Wanted: the ring that joins a shock absorber's lower end to its rubber mount. The datum is the axis of the cross bolt.

- The damper's base is a flat steel face, 18 mm across, 24 mm from the axis. The ring is joined to it permanently.
- The mount is a rubber bush, 40.5 mm across when free and 33 mm long, on a steel sleeve. The sleeve is 24.5 mm thick in the middle.
- The rubber must be squeezed by about 16% at the middle, go in without being cut, and not creep out.
- The bush twists 12° each way. The worst load is 12 kN, toward the damper.
- Room: 30 mm from the axis, and 60 mm between the brackets.
- Splashed with salt water.
- 200,000 are needed a year.

The squeeze sets the bore. There are 8 mm of free rubber over the sleeve's middle, and 16% less leaves 6.75 mm, so the bore is 38 mm. The base face is 24 mm from the axis, which makes the outside 48 mm and the wall 5 mm.

That is a plain ring, so I cut it from S355 tube, which welds to the base, and turn it. It is 35 mm wide, 1 mm more than the rubber at each end.

The bore has 1.5 mm chamfers that lead the oversize rubber in. At mid-width there is a groove 1 mm deep with a 4 mm floor and sloping sides. The squeezed rubber swells into it and is held against creeping out. The slopes spare the rubber a sharp edge. The outer edges are broken by 0.5 mm, and the ring is painted after welding.

CAD program (CadQuery, mm):

```python
"""Lower eye."""

import cadquery as cq

LOWER_EYE_D, LOWER_EYE_W = 48, 35
EYE_BORE, EYE_LEAD, EDGE = 38, 1.5, 0.5  # bore and lead-in
KEEP_H, KEEP_W, KEEP_RAMP = 1, 4, 2.5  # the rubber swells into this groove of the bore

outside = LOWER_EYE_D
width = LOWER_EYE_W

part = (
    cq.Workplane("XY", origin=(0, 0, -width / 2))
    .circle(outside / 2)
    .circle(EYE_BORE / 2)
    .extrude(width)
)
part = part.edges("%CIRCLE").edges(cq.selectors.RadiusNthSelector(0)).chamfer(EYE_LEAD)
part = part.edges("%CIRCLE").edges(cq.selectors.RadiusNthSelector(-1)).chamfer(EDGE)

groove = (
    cq.Workplane("XZ")
    .polyline([
        (0, -KEEP_W / 2 - KEEP_RAMP),
        (EYE_BORE / 2, -KEEP_W / 2 - KEEP_RAMP),
        (EYE_BORE / 2 + KEEP_H, -KEEP_W / 2),
        (EYE_BORE / 2 + KEEP_H, KEEP_W / 2),
        (EYE_BORE / 2, KEEP_W / 2 + KEEP_RAMP),
        (0, KEEP_W / 2 + KEEP_RAMP),
    ])
    .close()
    .revolve(360, (0, 0, 0), (0, 1, 0))
)

result = part.cut(groove)
```
